- Finishes the underside of a nylon block that carries a small surgical arm, on either side of the arm's barrel.
- The underside is 150 x 58 mm with round ends. The barrel, 23.5 mm in radius, crosses its middle, with its axis 10 mm below the underside.
- Each half has an open pocket, from 40 to 68 mm out from the barrel's axis and 44 mm across.
- An M4 button-head screw comes up through each half, 33 mm from that axis. It clamps the block and carries up to 55 N of the arm's pull.
- The arm's neck swings close beneath, 58 degrees either way from straight down, nearest at the barrel, so keep it thin.
- In plain view over the patient; wiped often.
- 80 a year.

Two jobs meet in one plate: closing a pocket that would collect dirt, and keeping a screw head from sinking into nylon. Stainless 304, laser-cut from 2 mm sheet and polished, does both and stays below the block by only its own thickness.

The outline follows the block's round end, 29 mm in radius, so the edges run flush. It covers the pocket with at least 3 mm of rim to spare. Toward the barrel it ends in a straight cut 27 mm from the axis, 4.7 mm clear of the barrel.

The arm's neck sets the place of that cut. With the cut only 24.5 mm from the axis, the two would rub: at either end of the swing the neck, 19.8 mm in radius there, reaches 8.0 mm above the barrel's axis, which is just the height of the plate's lower face. At 27 mm the cut clears the neck by 1.1 mm and still backs the whole screw head.

The single 4.5 mm hole lies between barrel and pocket, over solid nylon, so the screw squeezes plate and block together without bending the plate.

The shape is symmetrical, so the same piece, turned half round, fits the other side.

CAD program (CadQuery, mm):

```python
"""Block trim."""

import cadquery as cq

CLEAR = {2: 2.2, 2.5: 2.7, 3: 3.4, 4: 4.5, 5: 5.5, 6: 6.6, 8: 9, 10: 11, 12: 13.5}  # clearance holes
SLIDER_SCREW = 33
BLOCK = (150, 58)
BARREL_R = 23.5

(length, width), start = BLOCK, BARREL_R + 3.5  # clears the arm's neck at either end of its swing

result = (
    cq.Workplane("XY")
    .moveTo(start, -width / 2)
    .lineTo((length - width) / 2, -width / 2)
    .threePointArc((length / 2, 0), ((length - width) / 2, width / 2))
    .lineTo(start, width / 2)
    .close()
    .moveTo(SLIDER_SCREW, 0)
    .circle(CLEAR[4] / 2)
    .extrude(2)
)
```
